Our spindle motor needs a lid on its upper end that also serves as the lifting point: the complete head of 113 kg hangs from two M10 eye bolts in it.

The aluminium housing has a 160 mm bore and four M6 threads on 87 mm radius, at 45 degrees and every 90 on. Its flat front is 90 mm from the axis, and the machine's slide lies 102 mm behind it. The encoder's shaft ends 18 mm below the housing's top face, and loops of wire need space above it.

Everything electrical enters here: two conduit glands and an encoder socket, each with an M20 x 1.5 thread 8 mm long. A G1/8 vent lets purge air out.

The motor must keep IP55 in wood dust. A fitter opens the lid for service, and its seal will stick by then. We make 150 heads a year, with one lid each.

The cap is turned from 6061 aluminium, since seal, spigot and hollow are all round. A 159.8 mm spigot, 10 mm long, carries an O-ring in the housing's bore.

The 144 mm hollow rises 16 mm above the joint and gives the wire loops their space. It leaves a 12 mm top, enough for the 8 mm threads of glands and socket, and a thick rim that is 28 mm high. The M10 threads for the eyes stand in that rim, 20 mm deep, so they never open into the motor. In lifting, four M6 screws share 113 x 9.81 = 1.1 kN, or 277 N each on average. Their heads are sunk in counterbores 10 mm deep.

Two more M6 threads go right through the rim. Screws turned into them push against the housing and jack the cap off its sticking O-ring.

The outside is 189 mm, which stays 7.5 mm short of the slide. A flat brings it level with the motor's front.

CAD program (OpenSCAD, mm):

```openscad
// Cap.

$fn = 96;

function ring_of(radius, count, first = 0) =
    [for (k = [0 : count - 1]) let (a = first + k * 360 / count) radius * [cos(a), sin(a)]];

eps = 0.01;
EDGE = 0.5;
PLAY = 0.1;
G18 = 9.73;  // pipe thread G1/8
PITCH = 1.5;  // M10
CORE = 8.5;  // M10
CLEAR = 6.6;  // M6
CBORE = 11;
GROOVE_W = 4;
GROOVE_DEEP = 2.4;
CAP_H = 28;
MOTOR_D = 180;
CHAMBER_D = 160;
CAP_SCREWS = ring_of(87, 4, 45);
DEEP = 20;  // depth of blind M10 threads
CAP_D = 189;
SPIGOT_H = 10;
CAP_SEAT = 10;
SPIGOT_D = CHAMBER_D - PLAY * 2;
SPIGOT_EDGE = 1;
HOLLOW_D = 144;
ROOF = 12;
GROOVE_Z = -7;
SOCKET_AT = [14, -50];
GLANDS = [[-14, 46], [-46, 22]];
VENT_AT = [40, 30];
EYE_HOLES = ring_of(82, 2);  // M10 for two DIN 580 eyes that lift the head
JACK_HOLES = ring_of(87, 2, 60);  // M6, in which two cap screws jack the cap off

module profile() {
    difference() {
        polygon([
            // spigot and flange
            [SPIGOT_D / 2 - SPIGOT_EDGE, -SPIGOT_H],
            [SPIGOT_D / 2, -SPIGOT_H + SPIGOT_EDGE],
            [SPIGOT_D / 2, 0],
            [CAP_D / 2 - EDGE, 0],
            [CAP_D / 2, EDGE],
            [CAP_D / 2, CAP_H - EDGE],
            [CAP_D / 2 - EDGE, CAP_H],
            // hollow
            [0, CAP_H],
            [0, CAP_H - ROOF],
            [HOLLOW_D / 2, CAP_H - ROOF],
            [HOLLOW_D / 2, -SPIGOT_H + EDGE],
            [HOLLOW_D / 2 + EDGE, -SPIGOT_H]
        ]);
        translate([CHAMBER_D / 2 - GROOVE_DEEP, GROOVE_Z])
            square([8, GROOVE_W]);
    }
}

// Holes from the top of the cap down
module holes(places, d, depth) {
    for (p = places)
        translate([p[0], p[1], CAP_H - depth])
            cylinder(d = d, h = depth + eps);
}

module tapped(places) {
    holes(places, 10, DEEP);
    holes(places, CORE, DEEP + 3 * PITCH);
}

module cap() {
    through = CAP_H + eps;
    difference() {
        rotate_extrude($fn = 360) profile();
        // flat side
        translate([-CAP_D / 2, -MOTOR_D / 2 - CAP_D, -SPIGOT_H - 1])
            cube([CAP_D, CAP_D, SPIGOT_H + CAP_H + 2]);
        holes(CAP_SCREWS, CLEAR, through);
        holes(JACK_HOLES, 6, through);
        holes(concat(CAP_SCREWS, JACK_HOLES), CBORE, CAP_SEAT);
        tapped(EYE_HOLES);
        holes(concat([SOCKET_AT], GLANDS), 20, through);
        holes([VENT_AT], G18, through);
    }
}

cap();
```
